The left upright of a serving robot's mast stands on this bracket, which ties it to a flat steel deck; 3,000 left-hand ones are needed a year. The datum lies on the deck's top in the plane of the upright's inner face; the deck has M6 threads 19 and 79 mm inward, 75 mm fore and aft, and the upright's pattern, centred 17.5 mm forward and 38.9 mm up and leaning back 6.5 degrees, has four M6 screws at 56 by 26 mm and two 5 mm dowels 68 mm apart on its cross line. A push of 125 N sideways may act 815 mm above that pattern, the mast's lean must repeat without adjustment while its width can be set, and cables in grommets for 22 mm holes pass from behind the bracket into the upright, 3 mm below the pattern's centre.

A sideways push makes 125 N × 0.85 m = 106 N m at the deck, and a plain angle would open at its bend. So the upright bolts to a web with a gusset folded inward at each end, 69 mm high at the web and 18 mm at the toe, 88 mm in. Flanges fold outward along the deck. Between the two rows of deck screws, 60 mm apart, the moment becomes about 1.8 kN, or 900 N a screw. I use 2.66 mm S355, since the flanges must bridge from gusset to screw.

Bending cannot place dowels well enough, so their holes are cut afterwards, from the flanges. One is reamed to 5.03 mm; the other is a slot that points at the first, so the pair sets the lean without fighting over pitch. Their play lets the upright's top move about 0.4 mm.

The deck holes are 7.2 mm, to set the mast's width. Web and rear gusset each have a 22 mm cable hole, and clinch nuts take the upright's screws.

CAD program (OpenSCAD, mm):

```openscad
// Left foot bracket.

$fn = 96;
eps = 1;

GA12 = 2.66;
CLINCH_SHANK = 8.7;  // M6 self-clinching nut
LEAN = 6.5;
FRAME_Y = -43;
NARROW_X = 203;
FOOT_BOLTS = [for (s = [212, 238], y = [-28, 28]) [y, s]];
FOOT_DOWELS = [[-34, 225], [34, 225]];
DOWEL_D = 5;
DOWEL_FREE = DOWEL_D + 0.03;
DOWEL_SLOT = DOWEL_D + 1;
DECK_Z = 182;
DECK_TOP = DECK_Z + GA12;
FOOT_Y = 63;
FOOT_H = 69;
FOOT_REACH = 88;
FOOT_TOE = 18;
FOOT_FLANGE = 21;
FOOT_SCREWS = [for (y = [-75, 75], x = [124, 184]) [x, y]];
// cable ways: height and reach on a gusset, place on the web
GUSSET_PORT = [27, 25];
WEB_PORT_S = 222;
GROMMET_HOLE = 22;

bend = 2 * GA12;

function arc(centre, r, from, to, steps = 24) =
    [for (i = [0:steps])
        let (a = from + (to - from) * i / steps)
        centre + r * [cos(a), sin(a)]];

// The section of a bent sheet with its outer corner at the origin; inside radius one thickness.
module folded(x, y, t) {
    centre = [2 * t, 2 * t];
    polygon(concat(
        [[x, 0], [x, t]],
        arc(centre, t, 270, 180),
        [[t, y], [0, y]],
        arc(centre, 2 * t, 180, 270)
    ));
}

module both_sides() {
    children();
    mirror([1, 0, 0]) children();
}

// A place on the upright's inner face, in its foot bracket's axes.
module on_foot(y, s) {
    translate([-FRAME_Y, -DECK_TOP, 0])
        rotate([0, 0, LEAN])
            translate([-y, s, 0])
                children();
}

module drill(d) {
    cylinder(d = d, h = 10, center = true);
}

// Web and gussets.
module channel() {
    intersection() {
        translate([0, FOOT_H + eps, 0])
            rotate([90, 0, 0])
                linear_extrude(FOOT_H + eps - bend)
                    both_sides()
                        translate([-FOOT_Y, 0])
                            folded(FOOT_Y + eps, FOOT_REACH + eps, GA12);
        rotate([90, 0, 90])
            linear_extrude(4 * FOOT_Y, center = true)
                polygon([
                    [0, -1], [FOOT_H, -1], [FOOT_H, 15],
                    [FOOT_TOE, FOOT_REACH], [0, FOOT_REACH]
                ]);
    }
}

module flange() {
    translate([FOOT_Y - GA12, 0, 8])
        linear_extrude(FOOT_REACH - 8)
            folded(GA12 + FOOT_FLANGE, 2 * bend, GA12);
}

// Takes an upright on its web; two gussets lead a sideways push into the deck. x along the web, y up, z inward.
module bent_foot() {
    difference() {
        union() {
            channel();
            both_sides() flange();
        }
        for (p = FOOT_BOLTS)
            on_foot(p[0], p[1]) drill(CLINCH_SHANK);
        on_foot(0, WEB_PORT_S) drill(GROMMET_HOLE);
        translate([-FOOT_Y, GUSSET_PORT[0], GUSSET_PORT[1]])
            rotate([0, 90, 0])
                drill(GROMMET_HOLE);
        for (p = FOOT_SCREWS)
            translate([-p[1], 0, NARROW_X - p[0]])
                rotate([90, 0, 0])
                    drill(7.2);  // room to set the frame's width
    }
}

difference() {
    bent_foot();
    on_foot(FOOT_DOWELS[0][0], FOOT_DOWELS[0][1])
        drill(DOWEL_FREE);
    on_foot(FOOT_DOWELS[1][0], FOOT_DOWELS[1][1])
        hull()
            for (x = [-1, 1])
                translate([x * (DOWEL_SLOT - DOWEL_FREE) / 2, 0, 0])
                    drill(DOWEL_FREE);
}
```
